A musician tightens and frees a stool seat with this part, by hand, perhaps 1,000 times. It runs on an M6 × 1 steel bolt and bears on a 12 mm washer, whose face is the datum. The bolt's end stands 12.4 mm above the datum when clamped and up to 18 mm when run right down, and must not stick out. To one side, 21 mm from the bolt's axis, a rounded crown rises 4.4 mm above the datum. A second nut, 14 mm across its corners, stands 42 mm away on that side, and a flat plate lies 34 mm from the axis, at right angles to that direction. Ordinary tightening is 2 N m and a strong hand gives 3.5 N m, which pulls the bolt with 2.9 kN. Hands are damp, and the look counts. The order is 20,000 a year.

Comfort sets the span. At 40 mm across the wings, 2 N m takes 2 / 0.04 = 50 N from each finger, and the wings still pass the plate with 14 mm to spare and the second nut with 15 mm. They start 5.5 mm above the bearing face at the hub and 10.5 mm at the tips, so they clear the crown.

The shape suits hot-chamber zinc casting, with the wings in the parting plane. Each wing is hollowed for the thumb, down to 2.4 mm. With 88 N at the tip, 7.6 mm from that waist, the stress is 88 × 7.6 / (17.7 × 2.4² / 6) = 39 MPa, which is low for zinc.

The hub is 20.5 mm long and tapped right through, so the bolt's end never sticks out. About 12 mm of thread engages, two diameters, which zinc needs for long wear. A 13.5 mm collar covers the washer. Polished chrome resists sweat.

The model, in CadQuery:

```python
"""Wing nut."""

import math

import cadquery as cq

DRAFT = 1
BOLT_D = 6
NUT_L = 20.5
NUT_SINK = 6.6
WING_SPAN, WING_H, WING_ROOT, WING_TIP, WING_WAIST, WING_BEAD = 40, 25.5, 5.5, 10.5, 2.4, 7.5
WING_HUB_D = 11.5
COLLAR_D = 13.5
COLLAR_H = 3.5


def make_wing_nut_casting():
    """Origin on the bearing face; the wings lie along X and are hollowed for the thumb."""
    tip, hub = WING_SPAN / 2, WING_HUB_D / 2
    section = (
        cq.Sketch()
        .arc((hub - 1, WING_BEAD / 2), (0.62 * tip, WING_WAIST / 2), (tip, WING_BEAD / 2))
        .segment((tip, WING_BEAD / 2), (tip, -WING_BEAD / 2))
        .arc((tip, -WING_BEAD / 2), (0.62 * tip, -WING_WAIST / 2), (hub - 1, -WING_BEAD / 2))
        .segment((hub - 1, -WING_BEAD / 2), (hub - 1, WING_BEAD / 2))
        .assemble()
        .vertices(">X")
        .fillet(1.2)
    )
    outline = (
        cq.Sketch()
        .polygon([
            (0, WING_ROOT), (hub, WING_ROOT), (tip + 0.5, WING_TIP), (tip + 0.5, WING_H),
            (hub + 4, WING_H), (hub, NUT_L - 1), (0, NUT_L - 1), (0, WING_ROOT),
        ])
        .vertices(">X or >Y")
        .fillet(2.5)
        .reset()
        .wires()
        .val()
    )
    # the outline narrows by the draft on both sides of the parting plane
    inset = WING_BEAD * math.tan(math.radians(3 * DRAFT))
    narrow = outline.offset2D(-inset, "intersection")[0].moved(cq.Location(cq.Vector(0, 0, WING_BEAD)))
    drafted = (
        cq.Workplane(obj=cq.Solid.makeLoft([outline, narrow]))
        .mirror("XY", union=True)
        .rotate((0, 0, 0), (1, 0, 0), 90)
    )
    wing = cq.Workplane("XY").placeSketch(section).extrude(WING_H + 1).intersect(drafted)

    side = (
        cq.Sketch()
        .polygon([
            (0, 0), (COLLAR_D / 2, 0), (COLLAR_D / 2, COLLAR_H - 1), (hub, COLLAR_H),
            (hub, NUT_L - 0.5), (0, NUT_L), (0, 0),
        ])
        .vertices(cq.selectors.BoxSelector((1, 1, -1), (COLLAR_D, NUT_L + 1, 1)))
        .fillet(0.8)
    )
    nut = (
        cq.Workplane("XZ")
        .placeSketch(side)
        .revolve(360, (0, 0, 0), (0, 1, 0))
        .union(wing)
        .union(wing.rotate((0, 0, 0), (0, 0, 1), 180))
    )

    def is_rim(edge):
        middle = edge.positionAt(0.5)
        return (
            edge.geomType() != "LINE"
            and middle.z > COLLAR_H + 0.5
            and abs(middle.x) > hub + 0.3
            and abs(middle.y) > WING_WAIST / 3
        )

    return nut.edges().filter(is_rim).fillet(0.5)


def tapped_hole():
    """A nut's thread, countersunk at the bearing face."""
    return (
        cq.Workplane("XZ")
        .polyline([
            (0, 0), (NUT_SINK / 2, 0), (BOLT_D / 2, (NUT_SINK - BOLT_D) / 2),
            (BOLT_D / 2, NUT_L), (0, NUT_L),
        ])
        .close()
        .revolve(360, (0, 0, 0), (0, 1, 0))
    )


result = make_wing_nut_casting().cut(tapped_hole())
```
